- Rear half of a toy robot's right arm, which a child turns by hand 90 degrees each way from hanging.
- Datum: shoulder centre in the joint plane with the front half; x outward, y up.
- Shoulder: an 8.6 mm bore, 3.6 mm long, its axis falling 28 degrees outward. The torso's face passes through the datum, square to that axis, and the bore runs inward from it. The torso closes round the arm's end. Stop blocks stand 6.9 mm before and behind the axis, with faces 3.65 mm above it.
- The bore's inner 2 mm are widened to 10.8 mm for an O-ring of 8 × 1.5 mm, which rides on the arm.
- Front half: posts with 4.3 mm spigots, 0.8 long, at (4.2, −7.6) and (10, −42.8), for 2.3 × 6 mm tapping screws from behind. Tongues, 0.4 mm thick and 0.6 high, stand along the inside of both forearm walls, from 9 to 17.25 and from 28.75 to 34 mm along it, and of the upper arm's outer wall, from y = −3.5 to 4.
- Forearm: starts at (6.8, −14), leaning 6.3 degrees outward. Joint outline: radius 10.5 at 3.5 mm along it, 15.3 at 22, 12.7 at 45.
- Gun: 18.4 mm round, with a 21 mm flange, 1.3 thick, flats 19.2 apart. It reaches 10.4 mm past the arm's end.
- 10 N sideways at the muzzle; 200,000 a year.

The muzzle hangs about 70 mm below the shoulder, so the pull gives 10 × 70 = 700 N mm there. An 8.4 mm peg, half of it on this piece, takes that at 700 / 58.2 = 12 MPa, which suits moulded ABS.

A 13 mm flange behind the bore keeps the arm in the torso. A lug on it reaches 9.3 mm from the axis and meets the stop blocks after 90 degrees. The peg is plain, so the O-ring slips over the flange and rides on it.

The upper arm has 1.9 mm walls, because it leads that moment to the peg. The forearm needs only 1.0 mm. A cross rib stiffens the upper arm against twist.

Both screws sit in wells here, with heads 2.2 mm from the joint, out of sight from the front. Sockets take the spigots, and rebates 0.7 mm deep take the tongues. At the wrist, a groove with flat sides holds the gun's flange, so it can't turn. Dished bosses mark the elbow.

The model, in CadQuery:

```python
"""Right arm rear. It is drawn with +X outward and +Z to the back, then mirrored: in the result, outward is -X and the back is -Z."""

import math
import cadquery as cq

WALL = 1.4
LIMB_SKIN = 1.0
DRAFT = 1.5  # of skins
CORE_DRAFT = 0.6  # of bosses, wells and ribs
SHUT_OFF = 3  # lean of a window's edges, beside which cavity and core shut on each other
GATE_SCAR = 0.5  # room for what a gate leaves standing
FAR = 30  # reaches out of any half shell
LIP_W, LIP_H = 0.4, 0.6  # the stepped lip of every seam
SLIP = 0.1  # play of laid-in pieces
PLAY = 0.2  # between other mouldings
CLEAR_D, BOSS_D, WELL_D = 2.5, 4.6, 4.9
SPIGOT = 0.8  # each screw boss enters the other half and locates it
SEAT = SPIGOT + WALL  # floor of a screw well
SHOULDER_SLANT = 28
ARM_PEG_D, ARM_PEG_L, ARM_FLANGE_D, ARM_FLANGE_T = 8.4, 3.6, 13, 2.2
ARM_LUG_R, ARM_LUG_T = 9.3, 3.6  # the lug that meets the stop blocks
UPPER_ARM = [(-22, -1.4, 14.3, 7.3, 7.3, 2.2), (-14, -1.9, 14, 7.4, 7.4, 2.2), (-10.6, -2.8, 13, 7.6, 7.6, 2.2), (-8.4, -4.9, 12.1, 7.8, 7.8, 2.2),
             (0, -7.5, 8.4, 8, 8, 2.2), (6, -6.5, 5.6, 7, 7, 2.2), (10, -5, 3.4, 5, 5, 2.2)]
ARM_GAP, UPPER_ARM_WALL, CROWN_WALL = 0.2, 1.9, 1.4  # they bear a hand's push against the shoulder's stop
ARM_SCREW = (4.2, -7.6)
FOREARM = dict(start=(6.8, -14), lean=6.3, barrel=[(3.5, 10.5), (5.5, 12.5), (12, 14.3), (22, 15.3), (31, 14.8), (37, 13.6), (38.5, 12.4)],
               cuff=[(34, 13), (45, 12.7), (46.3, 11.9)], boss=23, screw=29)
FOREARM_CROWN = [(0, 6), (1.5, 9), (4.5, 11.4), (9, 12)]
ELBOW_BOSS_D, ELBOW_BOSS_RISE, ELBOW_DISH_D, ELBOW_DISH = 10.5, 2.3, 7.6, 0.9
CUFF_WALL, WRIST_FLANGE_T = 1.5, 1.3
CANNON_D = 18.4
CANNON_FLANGE_D = 21
CANNON_FLATS = 19.2


def rod(x, y, z0, z1, d, draft=0.0):
    """A round along Z, d across at z0; it narrows toward z1 by the draft."""
    if not draft:
        return cq.Workplane(origin=(x, y, z0)).circle(d / 2).extrude(z1 - z0)
    end = d / 2 - (z1 - z0) * math.tan(math.radians(draft))
    return cq.Workplane(obj=cq.Solid.makeCone(d / 2, end, z1 - z0, cq.Vector(x, y, z0), cq.Vector(0, 0, 1)))


def cross_rod(x0, x1, y, d):
    """A round along X that lies in the parting face."""
    return cq.Workplane(cq.Plane((x0, y, 0), (0, 0, -1), (1, 0, 0))).circle(d / 2).extrude(x1 - x0)


def drafted_rod(x0, x1, y, d):
    """The same over the parting face, with draft on both ends."""
    return cross_rod(x0 - 1, x1 + 1, y, d).intersect(prism(x0, x1, y - d, y + d, -0.2, d))


def prism(x0, x1, y0, y1, z0, z1, draft=CORE_DRAFT, grow=0.0):
    """A rectangle at z0, moved outward by grow, drawn to z1; it narrows on the way by the draft."""
    wide, long = x1 - x0 + 2 * grow, y1 - y0 + 2 * grow
    less = 2 * abs(z1 - z0) * math.tan(math.radians(draft))
    return (
        cq.Workplane(origin=((x0 + x1) / 2, (y0 + y1) / 2, z0))
        .rect(wide, long)
        .workplane(offset=z1 - z0)
        .rect(wide - less, long - less)
        .loft(ruled=True)
    )


def window(x0, x1, y0, y1, head, foot=-1):
    """An opening in a side wall. It has that outline at its head, and widens toward the parting."""
    return prism(x0, x1, y0, y1, head, foot, -SHUT_OFF)


def rib(x0, x1, y0, y1, start=0.0):
    """A rib that hangs from a shell's roof down to start."""
    return prism(x0, x1, y0, y1, start, FAR, -CORE_DRAFT)


def below(z=0.0):
    return cq.Workplane(origin=(0, 0, z - 100)).box(600, 600, 100, centered=(True, True, False))


def running(steps):
    """The distances run after each step, from 0."""
    run = [0]
    for step in steps:
        run.append(run[-1] + step)
    return run


def passed(run, s):
    """How many of the distances in run are passed at s."""
    return sum(r <= s for r in run)


def fair(rows, count):
    """Rows at even steps, on curves that pass through the given ones and never overshoot them."""
    steps = [max(math.dist(a[:2], b[:2]), math.dist(a[2:4], b[2:4]), abs(a[4] - b[4])) for a, b in zip(rows, rows[1:])]
    rates = [[(v - u) / h for u, v in zip(a, b)] for a, b, h in zip(rows, rows[1:], steps)]
    slopes = [rates[0], *([2 * p * q / (p + q) if p * q > 0 else 0 for p, q in zip(a, b)] for a, b in zip(rates, rates[1:])), rates[-1]]
    run, out = running(steps), []
    for i in range(count):
        s = run[-1] * i / (count - 1)
        k = min(passed(run, s), len(steps)) - 1
        t, h = (s - run[k]) / steps[k], steps[k]
        out.append([(1 + 2 * t) * (1 - t) ** 2 * a + t * (1 - t) ** 2 * h * p + t * t * (3 - 2 * t) * b + t * t * (t - 1) * h * q
                    for a, b, p, q in zip(rows[k], rows[k + 1], slopes[k], slopes[k + 1])])
    return out


def shrunk(rows, wall):
    """The rows of the surface that lies one wall further in (further out, if negative)."""
    out, sign = [], math.copysign(1, wall)
    for row in rows:
        a, b = complex(*row[:2]), complex(*row[2:4])
        u, moves, gaps = (b - a) / abs(b - a), [[], [], []], []
        for other in rows:
            p, q = (complex(*other[:2]) - a) / u, (complex(*other[2:4]) - b) / u
            gaps.append(abs(p.imag + q.imag) / 2)
            for move, (lead, gap) in zip(moves, ((p.real, p.imag), (-q.real, q.imag), (row[4] + row[6] - other[4] - other[6], gaps[-1]))):
                if abs(gap) < abs(wall):
                    move.append(sign * lead + math.sqrt(wall ** 2 - gap ** 2))
        da, db, dh = (sign * max(move) for move in moves)
        if min(gaps[0], gaps[-1]) > wall - 0.04 and min(abs(b - a) - da - db, 2 * (row[4] - dh)) > 2:
            a, b = a + u * da, b - u * db
            out.append([a.real, a.imag, b.real, b.imag, row[4] - dh, *row[5:]])
    return out


def arch(row, lean, tilt, points=16):
    """One section of a skin. Its sides lean in, its plane tilts, and its feet run on below the parting."""
    a, b, high, full = cq.Vector(*row[:2], row[6]), cq.Vector(*row[2:4], row[6]), row[4], row[5]
    across, half = (b - a).normalized(), (b - a).Length / 2
    up, lean = cq.Vector(-across.y * tilt, across.x * tilt, 1), min(lean * high, 0.5 * half)
    turns = [k * math.pi / 200 for k in range(201)]
    rise = [abs(math.sin(t)) ** (2 / full) if 0 < k < 200 else 0 for k, t in enumerate(turns)]
    fine = [complex(half - (half - lean * r) * math.copysign(abs(math.cos(t)) ** (2 / full), math.cos(t)), high * r) for t, r in zip(turns, rise)]
    run = running(abs(q - p) for p, q in zip(fine, fine[1:]))
    spots = [(passed(run, s) - 1, s) for s in (run[-1] * k / points for k in range(1, points))]
    foot = complex(-lean, -high) / abs(complex(lean, high)) * run[-1] / points
    flat = [foot, 0j, *(fine[i] + (fine[i + 1] - fine[i]) * (s - run[i]) / (run[i + 1] - run[i]) for i, s in spots), fine[-1], fine[-1] - foot.conjugate()]
    curve = [a + across * p.real + up * p.imag for p in flat]
    spline = cq.Edge.makeSpline(curve, [curve[1] - curve[0], curve[-1] - curve[-2]], parameters=[float(k) for k in range(len(curve))], scale=False)
    return cq.Wire.assembleEdges([spline, cq.Edge.makeLine(curve[-1], curve[0])])


def stations(rows, wall):
    """The rows that a skin is lofted through."""
    count = min(max(3 * len(rows), 4), 40) if len(rows) > 2 else 3
    rows = [(*row, 0)[:7] for row in rows]
    return fair(shrunk(fair(rows, 300), wall) if wall else rows, count)


def skin(rows, wall=0.0):
    """A smooth half body over the parting face through rows (x, y, x, y, height, fullness, lift); with a wall, the room inside it."""
    rows = stations(rows, wall)
    count, slope, sections = len(rows), math.tan(math.radians(DRAFT)), []
    for k, row in enumerate(rows):
        before, after = rows[max(k - 1, 0)], rows[min(k + 1, count - 1)]
        across = complex(row[2] - row[0], row[3] - row[1])
        runs = [complex(after[i] - before[i], after[i + 1] - before[i + 1]) / across for i in (0, 2)]
        steep = min(max(abs(r) / max(abs(r.imag), 1e-9) for r in runs), 3)
        sections.append(arch(row, slope * steep, slope * (1 - 2 * k / (count - 1))))
    return cq.Workplane(obj=cq.Solid.makeLoft(sections)).cut(below(-0.2 if wall else 0))


def plan(rows, wall, z0, z1):
    """The outline of a skin's room in the parting face, drawn from z0 to z1."""
    rows = stations(rows, wall)
    one, other = [tuple(row[:2]) for row in rows], [tuple(row[2:4]) for row in rows]
    return (
        cq.Workplane(origin=(0, 0, z0))
        .moveTo(*one[0])
        .spline(one[1:], includeCurrent=True)
        .lineTo(*other[-1])
        .spline(other[-2::-1], includeCurrent=True)
        .close()
        .extrude(z1 - z0)
    )


def lip(rows, wall, runs):
    """The rebate on the inner half of the wall that takes the seam's tongue, within the runs."""
    z0, z1 = -0.1, LIP_H + SLIP
    return plan(rows, wall - LIP_W - 0.1, z0, z1).cut(plan(rows, wall + 0.55, z0, z1)).intersect(runs)


def level(rows):
    """Level rows as a skin takes them."""
    return [(x0, y, x1, y, high, full) for y, x0, x1, high, _, full in rows]


def turned(rows):
    """Rows of a round body from (distance down its axis, radius)."""
    return [(-r, -s, r, -s, r, 2) for s, r in reversed(rows)]


def well_wall(x, y):
    return rod(x, y, -3, FAR, WELL_D + 2.2, -CORE_DRAFT)


def well(x, y, seat=SEAT):
    return rod(x, y, seat, FAR, WELL_D, -CORE_DRAFT)


def on_arm_axis(body):
    return body.rotate((0, 0, 0), (0, 0, 1), -SHOULDER_SLANT)


def on_forearm(body):
    return body.rotate((0, 0, 0), (0, 0, 1), FOREARM["lean"]).translate((*FOREARM["start"], 0))


def upper_arm(wall=0.0):
    """Cut off along the torso's slanted face at the shoulder."""
    return skin(level(UPPER_ARM), wall).cut(on_arm_axis(prism(-FAR, ARM_GAP + wall, -FAR, FAR, -1, FAR, -DRAFT)))


end = -FOREARM["cuff"][-1][0]
top = max(r for _, r in FOREARM["barrel"]) + ELBOW_BOSS_RISE
at = -FOREARM["boss"]
lean = math.radians(FOREARM["lean"])
screws = [ARM_SCREW, (FOREARM["start"][0] + FOREARM["screw"] * math.sin(lean), FOREARM["start"][1] - FOREARM["screw"] * math.cos(lean))]

# The outside
ribs = prism(5, 20, -6, -0.4, 0, 1.2, 0).mirror("YZ", union=True).union(prism(-1.2, 1.2, -6, -0.4, 5, FAR, 0))  # over the elbow, and down both sides of the crown
forearm = (
    skin(turned(FOREARM["barrel"]))
    .union(skin(turned(FOREARM["cuff"])))
    .union(skin(turned(FOREARM_CROWN)))
    .union(drafted_rod(-top, top, at, ELBOW_BOSS_D).cut(below()))
    .union(skin(turned(FOREARM_CROWN), -0.6).intersect(ribs))
)
flange = -ARM_PEG_L - SLIP
peg = (
    cross_rod(flange - 0.5, 1.2, 0, ARM_PEG_D)
    .union(drafted_rod(flange - ARM_FLANGE_T, flange, 0, ARM_FLANGE_D))
    .union(prism(flange - ARM_FLANGE_T, flange, -ARM_LUG_R, -3, -0.2, ARM_LUG_T))
    .cut(below())
)
shell = on_forearm(forearm).union(upper_arm()).union(on_arm_axis(peg))

# The room inside
room = (
    skin(turned(FOREARM["barrel"]), LIMB_SKIN)
    .union(skin(turned(FOREARM_CROWN), CROWN_WALL))
    .union(drafted_rod(ELBOW_DISH + WALL - top, top - ELBOW_DISH - WALL, at, ELBOW_BOSS_D - 2 * WALL + 0.2))
    .union(skin(turned(FOREARM["cuff"]), LIMB_SKIN))
    .cut(prism(-20, 20, end - 1, end + CUFF_WALL + WRIST_FLANGE_T + 1.3, -FAR / 5, FAR, -CORE_DRAFT))  # the wrist's bulkhead
)
room = on_forearm(room).union(upper_arm(UPPER_ARM_WALL))
for x, y in screws:
    room = room.cut(well_wall(x, y))
room = room.cut(rib(-6, 14, ARM_SCREW[1] - 0.6, ARM_SCREW[1] + 0.6, -0.5))  # keeps the upper arm from twisting
shell = shell.cut(room)

# The screw wells
for x, y in screws:
    shell = shell.cut(well(x, y))

# The lip, along the forearm above and below the elbow bosses, and along the outside of the upper arm
gap = ELBOW_BOSS_D / 2 + 0.5
forearm_runs = prism(-20, 20, at + gap, -9, -1, 2, 0, PLAY).union(prism(-20, 20, -34, at - gap, -1, 2, 0, PLAY))
shell = shell.cut(on_forearm(lip(turned(FOREARM["barrel"]), LIMB_SKIN, forearm_runs)))
shell = shell.cut(lip(level(UPPER_ARM), UPPER_ARM_WALL, prism(3.5, 15, -3.5, 4, -1, 2, 0, PLAY)))

# The seat of the cannon
groove = (end + CUFF_WALL, end + CUFF_WALL + WRIST_FLANGE_T + SLIP)
bore = (
    cross_rod(end - 2, groove[1] + 2.5, 0, CANNON_D + 2 * SLIP)
    .rotate((0, 0, 0), (0, 0, 1), 90)
    .intersect(window(-FAR, FAR, end - 0.3, 0, CANNON_D / 2 + 1, -CANNON_D / 2 - 1))
)
flange_seat = (
    cross_rod(end, end + 5, 0, CANNON_FLANGE_D + 2 * GATE_SCAR + 2 * SLIP)
    .rotate((0, 0, 0), (0, 0, 1), 90)
    .intersect(prism(-CANNON_FLATS / 2, CANNON_FLATS / 2, *groove, -1, FAR / 2, grow=1.5 * SLIP))
)
shell = shell.cut(on_forearm(bore)).cut(on_forearm(flange_seat))

# The dished elbow bosses
dish = drafted_rod(top - ELBOW_DISH, top + 1, at, ELBOW_DISH_D).intersect(
    window(0, top + SLIP, at - ELBOW_DISH_D, at + ELBOW_DISH_D, ELBOW_DISH_D)
)
shell = shell.cut(on_forearm(dish)).cut(on_forearm(dish.mirror("YZ")))

# The sockets for the other half's spigots, and the screws' holes
for x, y in screws:
    shell = shell.cut(rod(x, y, -1, SPIGOT, BOSS_D - 0.1)).cut(rod(x, y, 0, SEAT, CLEAR_D))

result = shell.mirror("XY").mirror("YZ")
```
